- Holds a rubber-like buffer at the end of a linear axis, where a runaway slide is caught.
- Datum: the buffer's free face, on the buffer's centre line, at the level of the flat aluminium seat the rail lies on. Distances run away from the slide.
- Buffer: 16 mm in diameter, 24 mm long, with an M5 stud 10 mm long. Its axis must be 34 mm above the seat, so that it meets the slide's plate and not the guide blocks' end caps.
- The rail ends 6 mm behind the buffer's face.
- On some seats a ledge 3 mm high runs on past the rail, 10 mm to one side of the buffer's centre line.
- A full-speed hit pushes the buffer with up to 2.8 kN along the axis.
- It must come off with a hex key.
- 1,800 a year.

A hit of 2.8 kN at 34 mm height tries to tip the block over, so it is an upturned T: a long foot with an upright behind the buffer. I saw it from 6061-T6 bar and mill the foot down, then drill and tap in a jig and anodise it.

The upright is 20 mm wide and 12 mm thick, and starts 24 mm back, where the buffer ends. At the foot's top, 22 mm below the buffer's axis, it sees 2,800 x 22 / 480 mm³ = 128 MPa, under half the alloy's yield of about 275.

The foot is 12 mm high and runs from 10 to 48 mm, so it clears the rail's end by 4 mm. Its M5 screws stand at 17 and 42 mm, one on each side of the upright. The front one takes most of the tipping, about 3 kN. Friction under both holds only about 2 kN, so a full hit may shift the block by up to 0.5 mm, the play of its holes. The front screw lies under the buffer, so the buffer goes on last. The 20 mm width just fits beside the ledge.

The model, in CadQuery:

```python
"""Stop block."""

import cadquery as cq

CLEARANCE = {2: 2.4, 3: 3.4, 4: 4.5, 5: 5.5, 6: 6.6, 8: 9, 10: 11}

BUFFER = (16, 24)
BUFFER_HIGH = 34
STOP_BLOCK_HALF, STOP_BLOCK_Y, STOP_BLOCK_FOOT, STOP_BLOCK_HOLES = 10, (10, 48), 12, [(0, 17), (0, 42)]  # from the buffer's face


def make_stop_block():  # holds a buffer up to saddle or carriage, clear of the guide blocks' end caps
    width, face = 2 * STOP_BLOCK_HALF, BUFFER[1]
    low, high = STOP_BLOCK_Y
    foot = (
        cq.Workplane("XY", origin=(0, low, 0))
        .box(width, high - low, STOP_BLOCK_FOOT, centered=(True, False, False))
    )
    upright = (
        cq.Workplane("XY", origin=(0, face, 0))
        .box(width, 12, BUFFER_HIGH + 9, centered=(True, False, False))
    )
    foot_holes = (
        cq.Workplane("XY")
        .pushPoints(STOP_BLOCK_HOLES)
        .circle(CLEARANCE[5] / 2)
        .extrude(STOP_BLOCK_FOOT)
    )
    buffer_hole = (
        cq.Workplane("XZ", origin=(0, face, BUFFER_HIGH))
        .circle(5 / 2)
        .extrude(-12)
    )
    return foot.union(upright).cut(foot_holes).cut(buffer_hole)


result = make_stop_block()
```
